At each end of a servo motor's magnet rotor sits one of these, 3,000 a year, to give balancing some metal to drill away and to guide the rotor during assembly. From the end of the rotor core, it fills the 7 mm up to the shaft's collar or circlip, on a 20.04 mm seat; a band of 38 mm bore and 0.3 mm thick, wound over the magnets, runs 2 mm onto it; and the finished, magnetised rotor must be slid through a steel stator of 39.5 mm bore without the band ever touching. It turns at 4,000 rpm at up to about 110 C, and mustn't draw flux from the magnets' ends.

The magnets pull the rotor against the stator as it goes in, so something harder than the band has to touch first. The ring's land is 39.3 mm across: it runs in the 39.5 mm bore with 0.1 mm a side and stands 0.35 mm above the band. A taper, 1.5 mm long and 0.8 deep, finds the bore.

Next to the magnets the diameter drops to 38 mm for 2.5 mm. The band laps 2 mm onto this seat and ends before the step.

Brass C360 isn't magnetic, so it doesn't short the magnets' ends as steel would. It is heavier than aluminium, so shallow drilling corrects more, and it slides on the stator's teeth without harming them. It turns quickly from bar, with bore, seat and land in one chucking. The 20 mm bore gives 0.04 mm of interference; brass grows more than steel, but only by about 0.015 mm over 90 K.

The part in OpenSCAD (millimetres):

```openscad
// Balance ring. The holes that balancing drills in it differ from rotor to rotor, and are left out

$fn = 96;

EDGE = 0.3;
STATOR_BORE = 39.5;
CORE_BORE = 20;
ROTOR_D = 38;
BAND_LAP = 2;
RING_W = 7;
RING_SEAT_L = BAND_LAP + 0.5;
RING_D = STATOR_BORE - 0.2;  // the balance ring pilots the rotor through the stack, and keeps the band off the teeth
RING_TAPER_L = 1.5;
RING_TAPER_H = 0.8;

seat = ROTOR_D / 2;
land = RING_D / 2;

// (r, z) along its outside, from the magnets: the band's seat, the land that pilots, the taper that finds the stack's bore.
balance_ring_outline = [
    [seat - EDGE, 0],
    [seat, EDGE],
    [seat, RING_SEAT_L],
    [land, RING_SEAT_L],
    [land, RING_W - RING_TAPER_L],
    [land - RING_TAPER_H, RING_W]
];

bore = CORE_BORE / 2;

module ring() {
    rotate_extrude()
        polygon(concat(
            [[bore, EDGE], [bore + EDGE, 0]],
            balance_ring_outline,
            [[bore + EDGE, RING_W], [bore, RING_W - EDGE]]
        ));
}

ring();
```
